This lid closes a pressure canner by metal contact alone. Datum: the pot's axis and rim, heights upward.

- Seats in the pot's cone, 15° to the axis and 318 mm across at −12 mm.
- Six M8 bolts at radius 179, every 60°, swing in from outside. Their 21.5 mm washers bear at +14 mm, with 2.8 kN each.
- Three steel hooks, 10 mm wide, hang with their tops at +8 mm. Their M5 screws are 26 mm anticlockwise of every second bolt, square to that bolt's radius, so 180.9 mm from the axis; 2.8 kN each.
- Set on 6° anticlockwise of its clamped place, then turned to hook. Clamped, its vent pipe lies midway between two bolts, and the pot's line for the arrow is 53° clockwise of the pipe.
- Gauge (1/4 NPT) and vent pipe (1/8 NPT), 108 mm either side of the centre; between them, two M6 handle screws at 49.5 mm.
- A rubber release plug, 62 mm behind the centre, needs a 12 mm hole with a 1.5 mm land.
- Jar lids reach +16 mm at radius 140.
- 207 kPa proof, 121 °C steam. 20,000 a year.

A dome carries pressure mostly in tension and clears the jars. Its crown has a 390 mm radius and a 4.5 mm wall: 0.207 × 390 / (2 × 4.5) = 9 MPa at proof. The lid is A356, gravity die cast dome down and heat treated, with bosses inside for thread length and flat seats machined outside.

The skirt is 13 mm deep and crowned to a 40 mm radius, so it meets the cone on one line, not on an edge. The flange stays 5 mm above the rim and leaves the cone as the only stop.

Six ears, 9 mm thick, have slots 9.5 mm wide that open to 14 mm at the mouth to guide the bolts in. Each slot's closed end stops its bolt with 0.2 mm of play. Every second ear is longer, to take a hook in a pocket 3 mm deep and 10.4 mm wide, which keeps it from turning on its screw. A shallow arrow shows the position for fitting.

The model, in CadQuery:

```python
"""Lid. Its z runs up from the underside of the flange, 5 mm above the pot's rim."""

import cadquery as cq
from math import atan2, cos, degrees, hypot, radians, sin, sqrt, tan

CAST_DRAFT = 2
POT_H = 354
RIM_R = 169.5
BORE_R = 159
SEAL_ANGLE, SEAL_H, SEAL_LINE, SEAL_CROWN, SEAL_LEAD = 15, 12, 4, 40, 1  # lid and pot touch SEAL_LINE under the pot's rim
SEAL_Z = POT_H - SEAL_H
CLAMP_ANGLES = [30 + 60 * i for i in range(6)]
HOOK_ANGLES = CLAMP_ANGLES[::2]
BOLT_R = 179
BOLT_D = 8
LID_Z, FLANGE_T, FLANGE_IN, DOME_H = POT_H + 5, 9, 168, 57.5
CROWN_R, CROWN_ARC, KNUCKLE_R, KNUCKLE_ARC = 390, 16.5, 75, 32
LID_WALL, SKIRT_H, SKIRT_IN, SKIRT_ROOT, INNER_ARC = 4.5, 13, 156, 2, 42
EAR_R, EAR_HALF, HOOK_EAR, EAR_FLARE, EAR_BLEND = 186, 15, 36, 15, 14
SLOT_W, SLOT_MOUTH, SLOT_PLAY = 9.5, 14, 0.2
PORT_X, PORT_SEAT, PORT_SEAT_D, PORT_PAD_D = 108, 40, 22, 18
PORT_BOSS_D, PORT_L = 26, 10
NPT_1_4, NPT_1_8 = (13.7, 1.411), (10.3, 0.941)  # 1/4 NPT and 1/8 NPT: major diameter and pitch
PLUG_Y, PLUG_SEAT, PLUG_WELL = 62, 48.5, 18
PLUG_HOLE, PLUG_LAND, PLUG_EDGE, PLUG_BOSS_D, PLUG_RECESS = 12, 1.5, 0.3, 26, 3
ARROW_ANGLE, ARROW_R, ARROW_L, ARROW_W, ARROW_DEPTH = -59, 163, 12, 11, 0.8
HOOK_W = 10
HOOK_R = 179
HOOK_BACK = 38
HOOK_LEG = 18
HOOK_SCREW_T = 26
HOOK_SCREW_HOLE = 5.5
POCKET_W, POCKET_DEPTH, POCKET_CORNER = HOOK_W + 0.4, 3, 3  # under the ear: it keeps the hook from turning on its screw
POCKET_START, POCKET_END = HOOK_BACK - HOOK_LEG - POCKET_CORNER, HOOK_EAR + 10
LEG_SEAT = 53
LEG_SCREW_X = 49.5
LEG_SEAT_W = 16
LEG_BOSS_D = 18
LEG_BOSS_L = 18
BOSSES = [*[((x, 0, PORT_SEAT - PORT_L), PORT_BOSS_D) for x in (-PORT_X, PORT_X)],
          *[((x, 0, LEG_SEAT - LEG_BOSS_L), LEG_BOSS_D) for x in (-LEG_SCREW_X, LEG_SCREW_X)],
          ((0, PLUG_Y, PLUG_SEAT - PLUG_LAND - PLUG_RECESS), PLUG_BOSS_D)]
SCREW_D = 6
SCREW_DRILL = 14
DRILL_POINT = 118


def polar(r, angle):
    return r * cos(radians(angle)), r * sin(radians(angle))


def slope(angle):
    return tan(radians(angle))


def arc_middle(start, end, heading):
    """Halfway point of the arc that leaves start at the heading and runs to end."""
    dx, dy = end[0] - start[0], end[1] - start[1]
    turn = (degrees(atan2(dy, dx)) - heading) / 2
    x, y = polar(hypot(dx, dy) / 2 / cos(radians(turn)), heading + turn)
    return start[0] + x, start[1] + y


def turned(body, angle):
    """The body turned about the lid's axis."""
    return body.rotate((0, 0, 0), (0, 0, 1), angle)


def cylinder(place, d, length):
    """A cylinder up from its place, or down if the length is negative."""
    return cq.Workplane(origin=place).circle(d / 2).extrude(length)


def seal_r(z):
    """Radius of the sealing cone at height z above the stove."""
    return BORE_R + (z - SEAL_Z) * slope(SEAL_ANGLE)


def skirt_r(z):
    """Radius of the lid's crowned skirt at z under its flange; the crown touches the cone from inside."""
    line, (out, down) = POT_H - SEAL_LINE, polar(SEAL_CROWN, SEAL_ANGLE)
    return seal_r(line) - out + sqrt(SEAL_CROWN ** 2 - (line - LID_Z + down - z) ** 2)


def on_rim(edge):
    """The corners where the ears leave the round rim."""
    place = edge.Center()
    return abs(hypot(place.x, place.y) - RIM_R) < 0.01 and abs(place.y) > 0.01


def flared(r, t0, t1, flare, depth=35):
    """An ear in plan: its face at r runs from t0 to t1, and it widens toward the rim."""
    grow = depth * slope(flare)
    return [(r - depth, t0 - grow), (r, t0), (r, t1), (r - depth, t1 + grow)]


def drilled(d, depth):
    """A blind hole down from z = 0, with the drill's point."""
    return (
        cq.Workplane("XZ")
        .polyline([(0, 0), (0, -depth - d / 2 / slope(DRILL_POINT / 2)), (d / 2, -depth), (d / 2, 0)])
        .close()
        .revolve(360, (0, 0, 0), (0, 1, 0))
    )


def dome_line(wall, knuckle_arc):
    """Crown and knuckle of the lid, so far under its top face."""
    def crown(angle):
        x, z = polar(CROWN_R - wall, 90 - angle)
        return x, DOME_H - CROWN_R + z

    def knuckle(angle):
        x0, z0 = polar(CROWN_R - KNUCKLE_R, 90 - CROWN_ARC)
        x, z = polar(KNUCKLE_R - wall, 90 - CROWN_ARC - angle)
        return x0 + x, DOME_H - CROWN_R + z0 + z

    end = knuckle(knuckle_arc)
    line = (
        cq.Workplane("XZ")
        .moveTo(0, DOME_H - wall)
        .threePointArc(crown(CROWN_ARC / 2), crown(CROWN_ARC))
        .threePointArc(knuckle(knuckle_arc / 2), end)
    )
    return line, end


def boss(d, height=22):
    """A cast boss that flares from its face toward the dome."""
    start, end = (d / 2, 0), (d / 2 + 5, height)
    return (
        cq.Workplane("XZ")
        .moveTo(*start)
        .threePointArc(arc_middle(start, end, 90 - 2 * CAST_DRAFT), end)
        .lineTo(0, height)
        .lineTo(0, 0)
        .close()
        .revolve(360, (0, 0, 0), (0, 1, 0))
    )


def lid_body():
    """The lid before its seats and holes are cut."""
    plan = cq.Workplane().circle(RIM_R).extrude(FLANGE_T)
    for angle in CLAMP_ANGLES:
        corners = flared(EAR_R, -EAR_HALF, HOOK_EAR if angle in HOOK_ANGLES else EAR_HALF, EAR_FLARE)
        plan = plan.union(turned(cq.Workplane().polyline(corners).close().extrude(FLANGE_T), angle))
    plan = plan.edges("|Z").filter(on_rim).fillet(EAR_BLEND)
    slot_r = BOLT_R - BOLT_D / 2 - SLOT_PLAY + SLOT_W / 2
    slot = (
        cq.Workplane(origin=(slot_r, 0, 0))
        .moveTo(0, SLOT_W / 2)
        .threePointArc((-SLOT_W / 2, 0), (0, -SLOT_W / 2))
        .lineTo(EAR_R - slot_r, -SLOT_MOUTH / 2)
        .lineTo(EAR_R - slot_r, SLOT_MOUTH / 2)
        .close()
        .extrude(FLANGE_T)
    )
    for angle in CLAMP_ANGLES:
        plan = plan.cut(turned(slot, angle))
    flange = plan.faces("<Z").wires().toPending().extrude(FLANGE_T, combine=False, taper=CAST_DRAFT)

    line, end = dome_line(0, KNUCKLE_ARC)
    foot = (FLANGE_IN, FLANGE_T)
    dome = (
        line.threePointArc(arc_middle(foot, end, 180), foot)
        .lineTo(0, FLANGE_T)
        .close()
        .revolve(360, (0, 0, 0), (0, 1, 0))
    )

    head, shaft = ARROW_L / 2, ARROW_W / 5
    arrow = (
        cq.Workplane(origin=(ARROW_R, 0, FLANGE_T - ARROW_DEPTH))
        .polyline([(0, 0), (-head, ARROW_W / 2), (-head, shaft), (-ARROW_L, shaft),
                   (-ARROW_L, -shaft), (-head, -shaft), (-head, -ARROW_W / 2)])
        .close()
        .extrude(DOME_H)
    )
    arrow = turned(arrow, ARROW_ANGLE).cut(dome.translate((0, 0, -ARROW_DEPTH)))

    line, end = dome_line(LID_WALL, INNER_ARC)
    room = (
        line.lineTo(SKIRT_IN, -SKIRT_H)
        .lineTo(0, -SKIRT_H)
        .close()
        .revolve(360, (0, 0, 0), (0, 1, 0))
    )
    room = turned(room, -90)
    for place, d in BOSSES:
        room = room.cut(turned(boss(d), 90).translate(place))
    room = room.edges("%BSPLINE").fillet(2)

    low, middle, high = [(skirt_r(z), z) for z in (SEAL_LEAD - SKIRT_H, -SKIRT_H / 2, -SKIRT_ROOT)]
    root = (high[0] + SKIRT_ROOT, 0)
    skirt = (
        cq.Workplane("XZ")
        .moveTo(*low)
        .threePointArc(middle, high)
        .threePointArc(arc_middle(high, root, 90), root)
        .lineTo(0, 0)
        .lineTo(0, -SKIRT_H)
        .lineTo(low[0] - SEAL_LEAD, -SKIRT_H)
        .close()
        .revolve(360, (0, 0, 0), (0, 1, 0))
    )

    lid = flange.union(dome)
    for x in (-PORT_X, PORT_X):
        pad = cq.Solid.makeCone(PORT_PAD_D / 2 + 4, PORT_PAD_D / 2, 4, cq.Vector(x, 0, PORT_SEAT - 4), cq.Vector(0, 0, 1))
        lid = lid.union(cq.Workplane(obj=pad))
    return lid.union(skirt).cut(room).cut(arrow)


lid = lid_body()
for x, (d, _) in ((-PORT_X, NPT_1_4), (PORT_X, NPT_1_8)):
    lid = lid.cut(cylinder((x, 0, PORT_SEAT), PORT_SEAT_D, 10))
    lid = lid.cut(cylinder((x, 0, PORT_SEAT), d, -(PORT_L + 1)))

lid = (
    lid.cut(cylinder((0, PLUG_Y, PLUG_SEAT), PLUG_WELL, 10))
    .cut(cylinder((0, PLUG_Y, PLUG_SEAT), PLUG_HOLE, -(PLUG_LAND + 1)))
    .cut(cylinder((0, PLUG_Y, PLUG_SEAT - PLUG_LAND), PLUG_WELL, -(PLUG_RECESS + 1)))
)
lid = (
    lid.edges("%CIRCLE")
    .filter(lambda e: abs(e.radius() - PLUG_HOLE / 2) < 0.01)
    .chamfer(PLUG_EDGE)
)

leg_place = (LEG_SCREW_X, 0, LEG_SEAT)
leg_seat = cylinder(leg_place, LEG_SEAT_W, 5).union(
    cq.Workplane(origin=leg_place).box(LEG_SEAT_W, LEG_SEAT_W, 5, centered=(False, True, False))
)
leg_hole = drilled(SCREW_D, SCREW_DRILL).translate(leg_place)
for angle in (0, 180):
    lid = lid.cut(turned(leg_seat, angle)).cut(turned(leg_hole, angle))

hook_hole = cylinder((HOOK_R, HOOK_SCREW_T, FLANGE_T), HOOK_SCREW_HOLE, -FLANGE_T)
pocket = (
    cq.Workplane(origin=(HOOK_R, POCKET_START, 0))
    .box(POCKET_W, POCKET_END - POCKET_START, POCKET_DEPTH, centered=(True, False, False))
    .edges("|Z")
    .fillet(POCKET_CORNER)
)
for angle in HOOK_ANGLES:
    lid = lid.cut(turned(hook_hole, angle)).cut(turned(pocket, angle))

result = lid
```
